- Holds a pool cleaner's lifting handle at a chosen angle; pulled outward by hand to release it.
- Datum: the face of the fixed wall that it locks into; distances run outward.
- Wall: ASA, 3.6 mm thick, 6.3 mm hole.
- Handle leg: begins at 0.6 mm, with a 6.3 mm guide hole that ends at 4.6 mm in a shoulder.
- Middle wall of the leg: from 9.4 to 12 mm, with a 9 mm hole that pin and spring pass through.
- Outer wall of the leg: from 18 to 20.5 mm, with a 4.3 mm hole.
- A coil spring, 6.6 mm inside and 7.8 mm outside, pushes inward from that wall.
- A plastic knob is pressed on outside; its 3.9 mm bore, 8.2 mm deep, starts at 20.8 mm.
- Load: 500 N across the pin at the datum. The pull-out must end by itself.
- Pool water and sun.
- 40,000 a year.

Four steps on one 33 mm pin do all the jobs. The tip is 6 mm and reaches 4 mm past the wall's face, with a 0.6 mm chamfer to find its hole. Across it, 500 N gives 500 / 28 = 18 MPa in shear, so the steel is not the limit; the plastic wall is, at about 25 MPa.

An 8 mm collar, 8.6 mm from the tip, rests on the guide's shoulder and sets that reach. The spring pushes on its other side and is centred by a 6 mm stretch. This stretch ends 5.2 mm short of the outer wall, so it stops the pull there. By then the tip has left the fixed wall by 1.2 mm. The last part is a 4 mm stem, which passes the wall and carries the knob.

All steps are round and coaxial, so the pin is cold-headed from 316 wire: one blow extrudes the stem, the next upsets the collar. That wastes almost no steel. The stem is knurled to hold the knob.

The model, in CadQuery:

```python
"""Lock pin. z = 0 is the tip, 4 mm inward of the fixed wall's face (the datum); z runs outward. The stem's knurl is not drawn."""

import cadquery as cq

LOCK_STEPS = [(6, 8.6), (8, 10.1), (6, 16.8), (4, 33)]  # diameter, and where it ends from the tip
PIN_POINT = 0.6

pin = cq.Workplane("XY")
start = 0
for diameter, end in LOCK_STEPS:
    pin = pin.union(cq.Workplane("XY", origin=(0, 0, start)).circle(diameter / 2).extrude(end - start))
    start = end

result = pin.faces("<Z").edges().chamfer(PIN_POINT)
```
